- Forms the body of a front suspension arm on a rescue robot; upper and lower arms use the same tube. The lower arm also carries the foot of the spring unit, in a bracket welded on top of its boss, 85 mm from the pivot.
- Datum: the arm's pivot axis. A steel sleeve, 22 mm across and 84 mm long, lies on it.
- On the centre line, a 20 mm steel boss runs from 76 to 103 mm out. It holds the M14 shank of a ball joint whose ball is at 135 mm; the shank's tip reaches in to 75 mm.
- A coil spring 30 mm across passes through the upper arm, leaning outward by about 35°. Its axis crosses the arm 41 mm from the pivot.
- Loads at the ball: 300 N upward, and 400 N fore or aft when a wheel meets a stone.
- Four a year.

Because the spring must pass through the arm, a single centre bar is out. I bend one 16 x 2 mm tube into a U, with its legs 56 mm apart on centres. That leaves 40 mm between them, 5 mm on each side of the spring. An A of two straight tubes would close in just where the spring leans out.

The bow's 28 mm radius joins the legs in one 180° bend, with its apex 74 mm from the pivot. Beside the boss, the fore-and-aft load gives each side 400 × 61 / 2 = 12 N m, on 275 mm³: 44 MPa.

The legs are notched to fit the sleeve. A 14.5 mm hole in the outside of the bow lets in the tip of the ball joint's shank, and a 3 mm hole vents the tube during welding. S235 bends and welds easily.

The model, in build123d:

```python
"""Wishbone tube. A U whose legs are notched for the pivot sleeve, which lies along y. Under the boss, its bow is open for the end of the ball joint's shank."""

import math
from build123d import *

TUBE_WALL = 2
VENT_D = 3
SLEEVE_D = 22
SLEEVE_L = 84
ARM_D, ARM_BEND, ARM_APEX, ARM_START = 16, 28, 74, 7
BALL_JOINT = (14, 19, 13.5, 36, 25.4, 60, 36)
KINGPIN_D = BALL_JOINT[0]
X, Y, Z = Vector(1, 0, 0), Vector(0, 1, 0), Vector(0, 0, 1)
CUT = Mode.SUBTRACT


def sin(a):
    return math.sin(math.radians(a))


def tan(a):
    return math.tan(math.radians(a))


def at(point, z=Z, x=None):
    """A place: its origin, and where its z and x point."""
    z = Vector(z).normalized()
    x = Vector(x) if x is not None else X if abs(z.X) < 0.95 else Y
    return Plane(origin=Vector(point), x_dir=x - z * x.dot(z), z_dir=z).location


def rounded_edges(corners, closed=True):
    """Lines and arcs through corners (x, y) or (x, y, radius)."""
    ends = []
    for k, corner in enumerate(corners):
        p = Vector(corner[:2])
        if len(corner) < 3 or not corner[2]:
            ends.append((p, None, p))
            continue
        a, b = ((Vector(corners[j % len(corners)][:2]) - p).normalized() for j in (k - 1, k + 1))
        half = a.get_angle(b) / 2
        ends.append((p + a * (corner[2] / tan(half)), p + (a + b).normalized() * (corner[2] / sin(half) - corner[2]), p + b * (corner[2] / tan(half))))
    edges = []
    for k, (start, middle, end) in enumerate(ends):
        if middle is not None:
            edges.append(Edge.make_three_point_arc(start, middle, end))
        following = ends[(k + 1) % len(ends)][0]
        if (closed or k < len(ends) - 1) and (following - end).length > 1e-6:
            edges.append(Edge.make_line(end, following))
    return edges


def outline(*corners):
    """A face within corners (x, y) or (x, y, radius)."""
    area = sum(a[0] * b[1] - a[1] * b[0] for a, b in zip(corners, corners[1:] + corners[:1]))
    return Face(Wire(rounded_edges(corners if area > 0 else corners[::-1])))


def drill(d, depth, places):
    """Holes in the piece at hand, each from its place down that place's z."""
    with Locations(*places):
        Cylinder(d / 2, depth, align=(Align.CENTER, Align.CENTER, Align.MAX), mode=CUT)


def blind(d, depth, places, tap=0, tap_depth=0):
    """Blind holes that end in the drill's point, tapped if tap is given."""
    mouth = [(tap / 2, -tap_depth), (tap / 2, 0)] if tap else []
    tool = Solid.revolve(Plane.XZ * outline((0, -depth - d / 2 / tan(59)), (d / 2, -depth), (d / 2, -tap_depth), *mouth, (0, 0)), 360, Axis.Z)
    with Locations(*places):
        add(tool, mode=CUT)


SHANK_HOLE = (KINGPIN_D + 0.5, ARM_D / 2 - 0.5)

straight = ARM_APEX - ARM_BEND
with BuildPart() as arm:
    with BuildLine() as path:
        Line((ARM_START, -ARM_BEND), (straight, -ARM_BEND))
        CenterArc((straight, 0), ARM_BEND, -90, 180)
        Line((straight, ARM_BEND), (ARM_START, ARM_BEND))
    with BuildSketch(Plane((ARM_START, -ARM_BEND, 0), z_dir=X)):
        Circle(ARM_D / 2)
        Circle(ARM_D / 2 - TUBE_WALL, mode=CUT)
    sweep(path=path.wire())
    drill(SLEEVE_D + 0.25, SLEEVE_L, [at((0, SLEEVE_L / 2, 0), Y)])
    drill(VENT_D, ARM_D, [(ARM_APEX / 3, ARM_BEND, 0)])
    blind(*SHANK_HOLE, [at((ARM_APEX + ARM_D / 2, 0, 0), X)])

result = arm.part
```
